This is the turning housing of a wheel motor: it joins gearbox and wheel. 160 a year. Stations u are in mm along the axle, outward.

- Inboard cover at u 14: 186 across, spigot 169.94, eight M4 screws on 178. It holds the inner bearing, centred at u 28.
- Rotor inside, 162 across, to u 88.
- Partition, 168 across, pressed in at u 91 to 98.
- Gears sweep 156 across at u 102 to 112.
- Ring gear, 138 across, knurled, at u 113 to 127.
- Outer bearing, 62 across, at u 141 to 155; its outer ring turns.
- Wheel disc against u 157: bore 70, four knurled 13 mm studs on 101.6, their heads inside.
- Dust cap, 54 across, at u 168.

The rim leaves 197 mm to u 118, narrowing to 158 from u 136. A landing puts 2.84 kN on the wheel at u 160; peak torque is 185 N m. Mud and water outside, grease inside.

It is a deep bowl: turned from solid, it would start as an 11.3 kg billet. At 160 a year a sand casting in A356, heat treated to T6, is the better start. All the seats are then turned, so they share one axis.

Outside, it follows the rim: 178 mm along the barrel, 148 at the nose. The mouth grows to 186 for the cover's screws, inboard of the rim. The barrel's wall is 4 mm.

Inside, the bores step down from the mouth, 170, 168, 160, 138, 132, so partition, gears and bearing go in from one end. The ring gear's seat carries 185 / 0.069 = 2.7 kN over 6070 mm², only 0.44 MPa. The thick metal there needs good feeding in the mould.

The nose wall is 16 mm thick, so that it holds the outer bearing over its full 14 mm. Stud heads sink 4 mm into it and leave 12 under them. A 69.8 mm pilot centres the wheel, and its bore takes the dust cap.

The part in FreeCAD (millimetres):

```python
"""Shell."""

import math
import FreeCAD as App
import Part
from FreeCAD import Vector

PITCH = {3: 0.5, 4: 0.7, 5: 0.8, 6: 1, 8: 1.25, 10: 1.5}
RIM_BORE, STUD_CIRCLE, STUD_SEAT = 70, 101.6, 13
MOUTH_U = 14
PARTITION_D, PARTITION_U, GEAR_ROOM_D = 168, (91, 95, 98, 100), 160  # its rim, both faces of its web, its hub
GEAR_U = 102
PLANET_W = 10
PINION_W = 15
RING_U = 113
RING_D = 138
OUTER_BEARING_U = 141
STUD_U = 145
WHEEL_U = 157
SHELL_D, BARREL_D, MOUTH_D, NOSE_D, CAP_D, CAP_U, STUD_HEAD_WAY = 186, 178, 170, 148, 54, 168, 20
OUTER_BEARING = (35, 62, 14)
MAIN_SEAT = OUTER_BEARING[1] - 0.015  # N7, as the outer rings turn
END_FLOAT = 0.2  # keeps the hub nut and the screws of cover and coupling from preloading the bearings
COVER_CIRCLE = 178
COVER_ANGLES = range(0, 360, 45)
NUT_U = OUTER_BEARING_U + OUTER_BEARING[2]
GEAR_END = GEAR_U + PLANET_W + PINION_W
SHELL = (
    [(SHELL_D, MOUTH_U, 0.5), (SHELL_D, 28), (BARREL_D, 32), (BARREL_D, 119), (NOSE_D, 135), (NOSE_D, WHEEL_U, 2), (RIM_BORE - 0.2, WHEEL_U), (RIM_BORE - 0.2, CAP_U, 1)],
    [(MOUTH_D, MOUTH_U, 0.8), (MOUTH_D, PARTITION_U[0] - 2), (PARTITION_D, PARTITION_U[0]), (PARTITION_D, PARTITION_U[2]), (GEAR_ROOM_D, PARTITION_U[2]), (GEAR_ROOM_D, RING_U),
     (RING_D, RING_U, 0.8), (RING_D, GEAR_END), (132, GEAR_END), (132, OUTER_BEARING_U), (MAIN_SEAT, OUTER_BEARING_U, 0.8), (MAIN_SEAT, NUT_U + END_FLOAT), (CAP_D, NUT_U + END_FLOAT), (CAP_D, CAP_U, 0.5)])


def polar(d, degrees):
    return d / 2 * math.cos(math.radians(degrees)), d / 2 * math.sin(math.radians(degrees))


def circle_of(d, angles):
    return [polar(d, a) for a in angles]


def rounds(points, d, z0, z1):
    """Cylinders from z0 to z1."""
    return [Part.makeCylinder(d / 2, z1 - z0, Vector(x, y, z0)) for x, y in points]


def drilled(part, points, d, z0, z1):
    return part.cut(rounds(points, d, z0, z1)).removeSplitter()


def tapped(part, points, size, z, depth):
    """Blind threads from the face at z, drilled three pitches further."""
    part = drilled(part, points, size, z, z + depth)
    return drilled(part, points, size - PITCH[size], z, z + depth + 3 * PITCH[size])


def half_section(outside, inside):
    """The closed outline (radius, height) of a turned piece, with its chamfers."""
    corners, points = outside + inside[::-1], []
    for k, (d, z, *chamfer_size) in enumerate(corners):
        here = Vector(d / 2, 0, z)
        beside = [Vector(n[0] / 2, 0, n[1]) for n in (corners[k - 1], corners[(k + 1) % len(corners)])]
        points += [here + (n - here).normalize() * chamfer_size[0] for n in beside] if chamfer_size else [here]
    return points + points[:1]


def turned(profile):
    face = Part.Face(Part.makePolygon(half_section(*profile)))
    return face.revolve(Vector(0, 0, 0), Vector(0, 0, 1), 360)


STUDS = circle_of(STUD_CIRCLE, range(0, 360, 90))
COVER_THREAD = 9

shell = turned(SHELL)
shell = tapped(shell, circle_of(COVER_CIRCLE, COVER_ANGLES), 4, MOUTH_U, COVER_THREAD)
shell = drilled(shell, STUDS, STUD_SEAT, OUTER_BEARING_U, WHEEL_U)
shell = drilled(shell, STUDS, STUD_HEAD_WAY, OUTER_BEARING_U, STUD_U)

result = shell
Part.show(result)
```
